- Purpose: give a cabinet door's gasket a continuous seat behind the front wall, and give the latch something to pull on.
- Datum: centre of the door opening, on the wall's front face; depth counts inward.
- Front wall: 2 mm sheet with an opening of 396 x 466 mm.
- Door: 390 x 460 mm, its rim ending 15 mm deep when shut.
- Gasket: foam frame, 398 x 468 mm outside, 12 mm wide, 6 mm thick, pressed to 4 mm.
- Latch cam: slides 21 mm deep, 30 mm above the centre, and reaches x = 190 mm.
- Two cabinet posts have their front faces 21 mm deep, from x = ±192 mm outward.
- Controls are fitted through the opening, so keep it wide.
- Coolant mist outside; the joint to the wall must be tight.
- Quantity: 120 a year.

The door's rim stops 15 mm deep and the pressed gasket adds 4 mm, so the seat lies 19 mm deep. With 2 mm sheet its back is at 21 mm, exactly where the cam slides and where the posts begin.

I make it as one laser-cut frame of DC01 with four edges folded forward. These edges end against the wall's rear face, 2 mm deep, where they can be welded all round. Outside it measures 406 x 476 mm, so the folded edges stand 3 to 5 mm outside the wall's opening and the weld has a land.

Folding leaves the four corners open: a slit of 0.4 mm between neighbouring folded edges, and a notch of about 4 mm at the bends. They lie outside the gasket, so mist would pass through them into the cabinet. So I have them welded tight, and ground flush at the back where the posts touch, before the frame goes onto the wall.

The flat lip has to hold the 12 mm gasket and leave metal for the cam. An inner opening of 366 x 436 mm does both: its edge is at x = 183 mm, so the cam overlaps it by 7 mm, and most of the doorway stays free for the controls. Being one piece, the seat has no joints under the gasket.

CAD program (OpenSCAD, mm):

```openscad
// Door rebate. The origin is the middle of the lip's back, 21 mm deep in the cabinet; y points up and z forward, out of the door opening.

$fn = 96;

BODY_FRONT = -315;
WALL_T = 2;
DOOR_W = 390;
DOOR_H = 460;
DOOR_DEPTH = 15;
GASKET_T = 6;
GASKET_SQUEEZE = 2;
// the first two count from the door's edge; REBATE_Y is the seat's face, on the same scale as BODY_FRONT, the wall's front face
REBATE_OUT = 8;
REBATE_IN = 12;
REBATE_Y = BODY_FRONT + DOOR_DEPTH + GASKET_T - GASKET_SQUEEZE;

eps = 0.01;

function arc(r, from, to) =
    let (n = $fn / 4)
    [for (i = [0:n]) let (a = from + (to - from) * i / n) r * [cos(a), sin(a)]];

// Bends a leg up from an edge centred on the x axis, with the sheet on its -y side; the inside radius is t.
// The profile runs a little way into the sheet.
module flange(span, t, length, ears = 0) {
    pivot = 2 * t;
    rotate([90, 0, 90])
        linear_extrude(span, center = true)
            polygon([
                [-t, 0],
                for (p = arc(2 * t, -90, 0)) p + [0, pivot],
                [2 * t, pivot + length],
                [t, pivot + length],
                for (p = arc(t, 0, -90)) p + [0, pivot],
                [-t, t]
            ]);
    translate([-span / 2 - ears, t, pivot])
        cube([span + 2 * ears, t, length]);
}

module rounded_rectangle(w, h, r) {
    offset(r) square([w - 2 * r, h - 2 * r], center = true);
}

x = DOOR_W / 2 + REBATE_OUT - 2 * WALL_T;
y = DOOR_H / 2 + REBATE_OUT - 2 * WALL_T;
leg = REBATE_Y - BODY_FRONT - 2 * WALL_T;
ears = WALL_T - 0.3;  // the open corners are welded tight and ground flush at the back; the weld isn't drawn

union() {
    difference() {
        translate([-x, -y, 0])
            cube([2 * x, 2 * y, WALL_T]);
        translate([0, 0, -eps])
            linear_extrude(WALL_T + 2 * eps)
                rounded_rectangle(DOOR_W - 2 * REBATE_IN, DOOR_H - 2 * REBATE_IN, 3);
    }
    for (turn = [0, 180]) {
        rotate(turn)
            translate([0, y, 0])
                flange(2 * x, WALL_T, leg, ears);
        rotate(turn + 90)
            translate([0, x, 0])
                flange(2 * y, WALL_T, leg, ears);
    }
}
```
